An electric hand keeps its grip without power because this shaft wedges six rollers, 3 mm in diameter and 3 mm long, inside a hardened ring of 16 mm bore; three claws, each 33 degrees wide and reaching in to a radius of 3.7 mm, must free the rollers within 7 degrees before they drive the shaft. From the inner face of the first bearing, with the motor side positive, rollers and claws lie at 0.2 to 3.2 mm, that bearing (5 x 11 x 3) at 0 to -3, a pinion with four flats 4.25 mm across at -3.2 to -6.1, and a 4 x 10 x 4 bearing at -6.4 to -10.4. Springs of 2.4 mm diameter, centred 6 mm from the axis, spread the rollers in three pairs; the grease gives a friction of 0.08 to 0.11, the held torque is 1.33 N m either way, and 200 are made a year.

Three rollers hold in each direction, so each takes 1.33 / (3 × 0.008) = 55 N along the ring. At a flat wedge that means 700 to 900 N square to the ramp. The shaft is therefore 16MnCr5, turned, milled and case-hardened, with the ramps ground.

The wedge is 7 degrees. A roller holds when friction exceeds the tangent of half of that, 0.06. This leaves room for the ring to stretch under load, while a flatter wedge would be harder for the motor to free.

The cam has three lobes with a ramp on each side. Their crowns lie 4.7 mm from the axis, 0.1 mm under the springs. The notches between them are 47 degrees wide, which gives the 33-degree claws their 7 degrees each way.

The journals are ground to 5.008 and 4.008 mm for a light press in the bearings. Four flats, 4.2 mm across, drive the pinion, which slides on over the smaller journal.

The model, in build123d:

```python
"""Lock shaft. The inner face of the first bearing is at z = -7.3, and the motor lies toward +z."""

import math
from collections import namedtuple
from build123d import *

Turning = namedtuple("Turning", "outside inside lead", defaults=[(), 0.3])  # steps are (diameter, from z, to z)
UP = (0, 0, 1)
SIDES = (1, -1)
JOURNAL_NIP = 0.008


def polar(radius, angle, centre=(0, 0)):
    return centre[0] + radius * math.cos(math.radians(angle)), centre[1] + radius * math.sin(math.radians(angle))


SIDE_IN = 14.5
THIRDS = (0, 120, 240)
BORE_FLOOR = -7.3
LOCK_BORE, ROLLER, ROLLER_AT, WEDGE, CAM_CROWN = 16, 3, 27, 7, 4.7  # the wedge is flat enough to hold, and steep enough for the motor to free it under a full grip
CLAW_SPAN = 16.5
LOST_MOTION = 7
CAM_NOTCH_R = 1.6
ROLLER_ORBIT = (LOCK_BORE - ROLLER) / 2
CAM_RAMP = polar(ROLLER_ORBIT, WEDGE)[0] - ROLLER / 2
CAM_Z = (-7.1, -4.1)
CAM_BEARING, TAIL_BEARING = (5, 11, 3, 12.5, 0.8), (4, 10, 4, 11.6, 0.8)  # flanged bearings F685 and MF104ZZ: bore, outside, width, flange and its thickness
HAND_GEAR_Z = (-13.6, -10.5)
LOCK_SQUARE = 4.2
LOCK_BLANK = Turning([(TAIL_BEARING[0] + JOURNAL_NIP, TAIL_BEARING[4] - TAIL_BEARING[2] - SIDE_IN, HAND_GEAR_Z[0]), (CAM_BEARING[0] + JOURNAL_NIP, HAND_GEAR_Z[0], BORE_FLOOR),
                      (6.5, BORE_FLOOR, CAM_Z[0]), (11, *CAM_Z)], lead=0.2)


def contour(steps, lead, way=1):
    """Points (r, z) along the steps of a turned face, outside (way 1) or inside (-1), with a lead-in on each free corner."""
    points = []
    for k, (d, low, high) in enumerate(steps):
        ends = []
        for z, inward, other in ((low, 1, steps[k - 1] if k else None), (high, -1, steps[k + 1] if k + 1 < len(steps) else None)):
            rise = way * (d - other[0]) / 2 if other else math.inf
            c = min(lead, (high - low) / 3) if rise > lead + 0.1 else 0
            ends += ([(d / 2 - way * c, z), (d / 2, z + inward * c)] if c else [(d / 2, z)])[::inward]
        points += ends
    return points


def half_section(blank):
    """The half section of a turned piece, to revolve about z."""
    outside = contour(blank.outside, blank.lead)
    inside = contour(blank.inside, blank.lead, -1) or [(0, outside[0][1]), (0, outside[-1][1])]
    with BuildSketch(Plane.XZ) as half:
        Polygon(*outside, *inside[::-1], align=None)
    return half.sketch


def layer(sketch, low, high, mode=Mode.ADD):
    """A plan sketch extruded between two heights."""
    extrude(sketch.moved(Pos(0, 0, min(low, high))), abs(high - low), dir=UP, mode=mode)


def round_the_square(across):
    """What is milled from a shaft to leave four flats."""
    with BuildSketch() as plan:
        Circle(across)
        Rectangle(across, across, mode=Mode.SUBTRACT)
    return plan.sketch


CAM_RAMPS = [a + side * (ROLLER_AT - WEDGE) for a in THIRDS for side in SIDES]  # the ways that they face


def cam_plan(stock=0):
    """Three lobes with a ramp on each side, on which stock is left to grind, and between them the notches for the claws."""
    half = CLAW_SPAN + LOST_MOTION
    with BuildSketch() as notch:
        Polygon((0, 0), polar(LOCK_BORE, -half), polar(LOCK_BORE, half), align=None)
        fillet(notch.vertices().sort_by(Axis.X)[0], CAM_NOTCH_R)
    with BuildSketch() as plan:
        RegularPolygon(CAM_CROWN, 3, major_radius=False, rotation=60)
        for way in CAM_RAMPS[:2]:
            RegularPolygon(CAM_RAMP + stock, 3, major_radius=False, rotation=60 + way, mode=Mode.INTERSECT)
        with PolarLocations(0, 3, 60):
            add(notch.sketch, mode=Mode.SUBTRACT)
    return plan.sketch


with BuildSketch() as round_the_cam:
    Circle(LOCK_BORE / 2)
    add(cam_plan(), mode=Mode.SUBTRACT)
with BuildPart() as shaft:
    revolve(half_section(LOCK_BLANK), Axis.Z)
    layer(round_the_cam.sketch, BORE_FLOOR, CAM_Z[1], Mode.SUBTRACT)
    layer(round_the_square(LOCK_SQUARE), *HAND_GEAR_Z, Mode.SUBTRACT)

result = shaft.part
```
